Each leg of a roller conveyor ends in an adjustable foot, and this piece joins the two. The leg is a stainless tube of 70 × 40 × 3 mm with 6 mm outer corners; its lower end, 230 mm above the floor, is the datum. The foot has an M16 stud on the tube's centre line. Its tip stands 60 mm above the datum, and a lock nut tightens from below. An M6 screw must also bear on the stud from one long side, so that vibration cannot turn it. A leg carries at most about 500 N. Four legs per conveyor make 1,200 pieces a year.

The load is small, so the two threads decide the thickness. At 16 mm the plate gives the M16 stud one full diameter of thread. It also leaves 5 mm above and below the M6 cross hole, which runs through the middle of the edge.

The outline copies the tube, 70 × 40 mm with 6 mm corners. The plate then closes the leg and can be welded all round, flush with its sides. It is 304, like the tube, and laser-cut from plate before both holes are tapped.

The M6 hole enters the middle of a long side and meets the stud after 12 mm, so its screw has two diameters of thread. With the stud's tip 60 mm above the plate, the leg can rise by 60 mm and still use the full thread.

The part in CadQuery (millimetres):

```python
"""Nut plate; z = 0 is its underside, and its top, at z = 16, meets the leg's lower end."""

import cadquery as cq

LEG, LEG_WALL, NUT_PLATE_T = (70, 40), 3, 16
LOCK_SCREW_D = 6  # their tips bear on the feet's studs

plate = (
    cq.Workplane("XY")
    .box(*LEG, NUT_PLATE_T, centered=(True, True, False))
    .edges("|Z")
    .fillet(2 * LEG_WALL)
    .faces(">Z")
    .workplane(origin=(0, 0, NUT_PLATE_T))
    .hole(16)
)

lock_bore = (
    cq.Workplane("XZ", origin=(0, 0, NUT_PLATE_T / 2))
    .circle(LOCK_SCREW_D / 2)
    .extrude(LEG[1] / 2)
)

result = plate.cut(lock_bore)
```
